This link carries a palletizing robot's wrist and houses its three concentric drive shafts, the outer one 41.3 mm thick. Distances run forward from the elbow's mounting face, which has a 170 mm centring bore. A 90 × 18 mm shaft bearing sits from −15 to +3 mm. Two keeper plates hold it at −15 mm, each by two M6 screws 66 mm from the axis. At 753 mm the wrist's reducer is bolted on: body 180 mm across and reaching 10 mm back, twelve M8 screws on a 197 mm circle. Its 56 mm input hub reaches back to 709 mm, and its grease must stay out of the shaft room. A hose clamp (M8) at 135 mm and a guide ring (M10) at 585 mm need seats 86 mm right of the axis. The elbow drive bends the link with up to 9.6 kN m, and 17.7 once in an overrun; twisting reaches 2.3 kN m. The hall is wet. 2,000 are needed a year.

A closed tube resists bending and twisting and keeps water off the shafts. I cast it in ductile iron round one core, with flanges, bosses and tube in one piece.

The tube is 150 mm outside and 132 inside. Its section modulus is 132,600 mm³, so 9.6 kN m gives 72 MPa, and the overrun 133 MPa at most.

The rear flange takes twelve M12 screws on a 240 mm circle. A 169.92 mm spigot centres it and holds the shaft bearing's seat. At the front a 180 mm seat, 11 mm deep, centres the reducer.

Behind the reducer a 13 mm wall narrows the room to 72 mm and seats a 56 × 80 × 8 seal, which closes the grease room. A nipple thread opens into that room.

The two hose seats are cast bosses. Outer boss and wall are only 20 mm thick together: the guide ring's M10 hole, 21 mm deep and 23.6 with its point, would break into the shaft room and let water in, and the clamp's M8 hole would leave less than 0.5 mm. So each boss also stands 8 mm into the room. That makes 28 mm of iron and leaves 4.4 mm behind the M10 hole and 8.5 behind the M8; the outer shaft still turns 37 mm clear. Three pads on top have pairs of M8 threads. Flanges, bores and pads are machined and the hose bosses only drilled; the rest stays as cast and is painted.

The part in FreeCAD (millimetres):

```python
"""Forearm. Forward is -x and right is +y; the elbow's mounting face lies at x = -255, and the axis at y = 0, z = 225."""

import math
import FreeCAD as App
import Part
from FreeCAD import Vector

ELBOW_UP, FOREARM_LENGTH = 225, 1280
DRAFT, STOCK, LEAD_IN = 1.5, 3, 0.5  # castings' draft and machining stock; chamfer on seats
TIGHT = 0.01
PILOT_PLAY = 0.08
RING_LEAD_IN = (1.1, 1.9)  # 30 degrees, where an O-ring enters a bore: across, deep


def frame(origin, x_dir, z_dir):
    return App.Placement(origin, App.Rotation(x_dir, z_dir.cross(x_dir), z_dir, "ZXY"))


def along_x(x, y=0, z=0, way=1):
    return frame(Vector(x, y, z), Vector(0, 1, 0), Vector(way, 0, 0))


def along_y(y, x=0, z=0, way=-1):
    return frame(Vector(x, y, z), Vector(1, 0, 0), Vector(0, way, 0))


def along_z(z, x=0, y=0, way=1):
    return frame(Vector(x, y, z), Vector(1, 0, 0), Vector(0, 0, way))


def shifted(face, u, v, out):
    return face * App.Placement(Vector(u, v, out), App.Rotation())


def turned_by(face, angle):
    return face * App.Placement(Vector(), App.Rotation(Vector(0, 0, 1), angle))


def radial(axis, radius, angle, height):
    """A face that looks outward from a plane's z."""
    return turned_by(axis, angle) * along_x(radius, 0, height)


def polar(radius, angle):
    return radius * math.cos(math.radians(angle)), radius * math.sin(math.radians(angle))


def ring(circle, count, first=0):
    return [polar(circle / 2, first + 360 * k / count) for k in range(count)]


def corners(u, v):
    return [(u, v), (-u, v), (-u, -v), (u, -v)]


METRIC = {6: (1, 5), 8: (1.25, 6.8), 10: (1.5, 8.5)}  # pitch, tap drill
M12_CLEAR, M12_SINK = 13.5, 20
J4_BODY, J4_FLANGE_TO = 180, 70
BEARING_6011_D = 90
J4_SEAL = (56, 80, 8)
THICK_SHEET = 3.04
ELBOW_FRONT = -255
WRIST_FLANGE_X = 202
J4_X = WRIST_FLANGE_X - FOREARM_LENGTH
FOREARM_TIP, FOREARM_SPIGOT, FOREARM_END, FOREARM_SEAT = J4_X + J4_FLANGE_TO, 170, -240, -258
FOREARM_AXIS = along_x(0, 0, ELBOW_UP)
FOREARM_END_FACE = along_x(FOREARM_END, 0, ELBOW_UP)
KEEPER_FACES = [turned_by(FOREARM_END_FACE, angle) for angle in (45, 225)]  # hold the shafts' bearing in its seat
FOREARM_SKIN = [(107, -986, 4), (88, -984, 10), (76, -950, 25), (83, -925, 20), (83, -885, 8), (75, -872, 10), (75, -352, 8), (80, -345, 6), (80, -322, 20),
                (98, -289, 16), (135, -284, 4)]
J4_WALL_X, J4_WALL, J4_THROAT = -985, 13, 72  # closes the J4 reducer's grease room
J4_SEAL_FACE = along_x(J4_WALL_X, 0, ELBOW_UP, -1)
FOREARM_ROOM = [(68, J4_WALL_X, 5), (J4_THROAT / 2, J4_WALL_X), (J4_THROAT / 2, J4_WALL_X + J4_WALL), (66, J4_WALL_X + J4_WALL, 8), (66, -315, 20), (38, -276, 8)]
HOSE_SEAT, GUIDE_SEAT, HOSE_BOSS_D = along_y(86, -390, ELBOW_UP, 1), along_y(86, -840, ELBOW_UP, 1), 28
HOSE_BOSS_DEPTH = 28  # from the seat into the shaft room, so that the studs' holes end in iron
FOREARM_PADS, FOREARM_PAD_TOP = (-405, -560, -770), 90
ELBOW_FACE = along_x(ELBOW_FRONT, 0, ELBOW_UP, -1)
J4_CASE_FACE = along_x(FOREARM_TIP, 0, ELBOW_UP, -1)
FOREARM_NIPPLE = radial(FOREARM_AXIS, FOREARM_SKIN[0][0], 300, FOREARM_TIP + 12)
MARK_FACE = radial(FOREARM_AXIS, FOREARM_SKIN[0][0], 0, FOREARM_TIP + 6)


def outline(points):
    """A polygon; a third number rounds that corner."""
    tips = [Vector(p[0], 0, p[1]) for p in points]
    count = len(tips)
    bends = []
    for k, tip in enumerate(tips):
        if len(points[k]) < 3:
            bends.append((tip, None, tip))
            continue
        radius = points[k][2]
        back = (tips[k - 1] - tip).normalize()
        ahead = (tips[(k + 1) % count] - tip).normalize()
        half = back.getAngle(ahead) / 2
        reach = radius / math.tan(half)
        middle = (back + ahead).normalize() * (radius / math.sin(half) - radius)
        bends.append((tip + back * reach, tip + middle, tip + ahead * reach))
    edges = []
    for k, (start, middle, end) in enumerate(bends):
        if middle is not None:
            edges.append(Part.Arc(start, middle, end).toShape())
        edges.append(Part.LineSegment(end, bends[(k + 1) % count][0]).toShape())
    return Part.Wire(edges)


def oblong(width, height, radius, at):
    return outline([(at[0] + u, at[1] + v, radius) for u, v in corners(width / 2, height / 2)])


def cast_pad(width, height, radius, at, end):
    """A drafted pad from the parting plane y = 0 out to y = end."""
    inset = abs(end) * math.tan(math.radians(DRAFT))
    foot = oblong(width, height, radius, at)
    top = oblong(width - 2 * inset, height - 2 * inset, radius - inset, at)
    top.translate(Vector(0, end, 0))
    return Part.makeLoft([foot, top], True, True)


def spin(profile, face):
    """Revolves (radius, z) points about the plane's z."""
    solid = Part.Face(outline(profile)).revolve(Vector(0, 0, 0), Vector(0, 0, 1), 360)
    solid.Placement = face
    return solid


def seat(face, d, depth, lead_in=(LEAD_IN, LEAD_IN)):
    """A bored seat under a face, with its lead-in."""
    return spin([(0, -depth), (d / 2, -depth), (d / 2, -lead_in[1]), (d / 2 + lead_in[0], 0), (0, 0)], face)


def plain_holes(face, spots, d, depth, tap=0, tap_depth=0, flat=False):
    point = 0 if flat else d / 2 / math.tan(math.radians(59))
    mouth = [(tap / 2, 0), (tap / 2, -tap_depth), (d / 2, -tap_depth)] if tap else [(d / 2, 0)]
    profile = [(0, 0), *mouth, (d / 2, -depth), (0, -depth - point)]
    return [spin(profile, shifted(face, u, v, 0)) for u, v in spots]


def tapped_holes(face, spots, m, thread):
    pitch, tap_drill = METRIC[m]
    return plain_holes(face, spots, tap_drill, thread + 2 * pitch, tap=m, tap_depth=thread)


def bolt_holes(face, spots, m, length, grip):
    """Tapped holes for screws that bear at grip above the face."""
    return tapped_holes(face, spots, m, math.ceil(length - grip + 2 * METRIC[m][0]))


def clear_holes(face, spots, clear, sink, grip, top):
    """Clearance holes for screws that bear at grip, sunk from top."""
    sinks = plain_holes(shifted(face, 0, 0, top), spots, sink, top - grip, flat=True)
    return sinks + plain_holes(shifted(face, 0, 0, grip), spots, clear, grip + 1)


def stud_hole(face, m):
    return tapped_holes(face, [(0, 0)], m, 1.5 * m + 3)


FOREARM_HOLES = clear_holes(ELBOW_FACE, ring(240, 12, 15), M12_CLEAR, M12_SINK, 17, 35)
FOREARM_HOLES += bolt_holes(J4_CASE_FACE, ring(197, 12, 15), 8, 55, 43)
FOREARM_HOLES += tapped_holes(along_z(ELBOW_UP + FOREARM_PAD_TOP), [(x + dx, 0) for x in FOREARM_PADS for dx in (-15, 15)], 8, 12)
for face in KEEPER_FACES:
    FOREARM_HOLES += bolt_holes(face, [(62, -24), (62, 24)], 6, 12, THICK_SHEET)
FOREARM_HOLES += plain_holes(FOREARM_NIPPLE, [(0, 0)], METRIC[10][1], 41, tap=10, tap_depth=12)
FOREARM_HOLES += stud_hole(HOSE_SEAT, 8) + stud_hole(GUIDE_SEAT, 10)
MARKS = plain_holes(MARK_FACE, [(0, 0)], 4, 2)


def forearm_skin():
    spigot = FOREARM_SPIGOT / 2 + STOCK
    skin = spin([(0, FOREARM_TIP - 9), (FOREARM_SKIN[0][0], FOREARM_TIP - 2), *FOREARM_SKIN, (FOREARM_SKIN[-1][0], ELBOW_FRONT + 2),
                 (spigot, ELBOW_FRONT + 8), (spigot, FOREARM_END + 2), (0, FOREARM_END + 7)], turned_by(FOREARM_AXIS, -90))
    added = []
    for x in FOREARM_PADS:
        for way in (-1, 1):
            added.append(cast_pad(62, 28, 4, (x, ELBOW_UP + FOREARM_PAD_TOP - 12), way * 22))
    for face in (HOSE_SEAT, GUIDE_SEAT):
        added.append(spin([(0, -16), (HOSE_BOSS_D / 2 + 2, -16), (HOSE_BOSS_D / 2, 0, 2), (0, 0)], face))
    return skin.multiFuse(added).removeSplitter()


def forearm_core():
    front, rear = FOREARM_ROOM[0][0], FOREARM_ROOM[-1][0]
    core = spin([(0, FOREARM_TIP - 90), (front, FOREARM_TIP - 80), *FOREARM_ROOM, (rear, FOREARM_END + 70), (0, FOREARM_END + 76)],
                turned_by(FOREARM_AXIS, -90))
    for face in (HOSE_SEAT, GUIDE_SEAT):
        core = core.cut(spin([(0, -HOSE_BOSS_DEPTH), (HOSE_BOSS_D / 2, -HOSE_BOSS_DEPTH, 2), (HOSE_BOSS_D / 2 + 2, -16), (0, -16)], face))
    return core


forearm = forearm_skin().cut(forearm_core())
forearm = forearm.cut(Part.makeCylinder(120, 12, Vector(FOREARM_TIP, 0, ELBOW_UP), Vector(-1, 0, 0)))
forearm = forearm.cut(seat(J4_CASE_FACE, J4_BODY, 11, RING_LEAD_IN))
forearm = forearm.cut(seat(J4_SEAL_FACE, *J4_SEAL[1:]))
spigot = (FOREARM_SPIGOT - PILOT_PLAY) / 2
forearm = forearm.cut(spin([(0, FOREARM_END), (spigot - LEAD_IN, FOREARM_END), (spigot, FOREARM_END - LEAD_IN), (spigot, ELBOW_FRONT),
                            (150, ELBOW_FRONT), (150, FOREARM_END + 12), (0, FOREARM_END + 12)], FOREARM_AXIS))
forearm = forearm.cut(seat(FOREARM_END_FACE, BEARING_6011_D - TIGHT, FOREARM_END - FOREARM_SEAT))
for x in FOREARM_PADS:
    forearm = forearm.cut(Part.makeBox(70, 60, 5, Vector(x - 35, -30, ELBOW_UP + FOREARM_PAD_TOP)))
forearm = forearm.removeSplitter().cut(FOREARM_HOLES + MARKS)

result = forearm.removeSplitter()
Part.show(result)
```
